A toy penguin of about 40 g walks by pushing itself along with its feet. This is its right leg. Positions are from the crank's axis, widths outward from the crank's face, in mm.

Neighbours:
- Crank pin: 2.0 across, 2.2 long, circling at 3.0 radius, 120 rpm.
- Fixed guide peg: 2.0 across, 2.2 long, 5.1 forward and 3.6 up.
- A rib at 2.6 keeps the leg on both pins; it crosses the leg's upper part only.
- Foot opening in the body: about 6 outward.
- Floor: 10.7 below the axis.

In each turn the toe must press about 3 below the floor line, which lifts the body, move back, and return at least 3 above it. The foot should look like a bird's, with toes. It bears up to 0.4 N.

60,000 a year.

Two pins and one moving leg mean a round hole and a slot. The hole is 2.2 mm and takes the crank pin. The guide peg's distance from that pin varies between 3.2 and 9.2 mm, so the slot gives it 0.1 more at each end. The leg then swings 2 × asin(3 / 6.2) = 58° in each turn.

The toe's tip lies 13.5 mm forward of the pin and 7 below it when the sole is level. From there the swing carries it about 3 mm under the floor line on the push and more than 3 above on the return.

The shank is a plate 2 mm thick, which runs free under the rib. The slotted arm is 4.8 wide, with 1.3 mm beside the slot. The foot widens outward to 5.4 mm and is 7.5 long, with three rounded toes.

It is injection-moulded ABS. Hole and slot open along the pins' direction; the grooves between the toes run across it and need a slide.

The model, in CadQuery:

```python
"""Right leg, drawn with its sole level. The origin is the crank pin's centre, on the leg's inner face; -x is forward, y up and -z outward."""

import math
import cadquery as cq

PEG_D = 2.0
RUN = 0.2
SLIP = 0.1


def polar(centre, radius, angle):
    return centre[0] + radius * math.cos(math.radians(angle)), centre[1] + radius * math.sin(math.radians(angle))


THROW = 3.0
GUIDE_DISTANCE = 6.2
SLOT_WAY = 120
LEG_T = 2.0
LEG_W = 4.8
TOE, FOOT_LENGTH, FOOT_W, FOOT_H, TOE_GROOVE = (-13.5, -7.0), 7.5, 5.4, 3.7, 0.5  # the toe's tip, from the crank pin


def toes():
    """Three rounded toes: their cross-section, swung from the instep down to the sole."""
    width, x, z = FOOT_W / 3, TOE[0] + FOOT_H, TOE[1]
    section = cq.Workplane(cq.Plane((x, z, 0), (0, 1, 0), (1, 0, 0))).moveTo(FOOT_H - TOE_GROOVE, 0)
    for k in range(3):
        section = section.threePointArc((FOOT_H, (k + 0.5) * width), (FOOT_H - TOE_GROOVE, (k + 1) * width))
    section = section.lineTo(0, FOOT_W).lineTo(0, 0).close()
    front = section.revolve(90, (0, 0), (0, 1))
    return front.union(section.toPending().extrude(FOOT_LENGTH - FOOT_H))


def leg_eyes():
    """The hole for the crank pin and the slot for the guide pin."""
    return (
        cq.Workplane("XY")
        .circle((PEG_D + RUN) / 2)
        .moveTo(*polar((0, 0), GUIDE_DISTANCE, SLOT_WAY))
        .slot2D(2 * (THROW + SLIP) + PEG_D + RUN, PEG_D + RUN, SLOT_WAY)
        .extrude(LEG_T)
    )


def make_left_leg():
    heel = TOE[0] + FOOT_LENGTH
    # the shank and its slotted arm
    arm = (
        cq.Workplane("XY")
        .moveTo(*polar((0, 0), (GUIDE_DISTANCE + THROW) / 2, SLOT_WAY))
        .slot2D(GUIDE_DISTANCE + THROW + LEG_W, LEG_W, SLOT_WAY)
        .extrude(LEG_T)
    )
    shank = (
        cq.Workplane("XY")
        .polyline([
            (heel, TOE[1]), (heel + 1.5, TOE[1]), polar((0, 0), LEG_W / 2 - SLIP, -35), (0, 0),
            polar((0, 0), LEG_W / 2 - SLIP, 165), (heel, TOE[1] + FOOT_H - TOE_GROOVE),
        ])
        .close()
        .extrude(LEG_T)
    )
    return arm.union(shank).cut(leg_eyes()).union(toes())


def make_right_leg():
    return make_left_leg().mirror("XY")


result = make_right_leg()
```
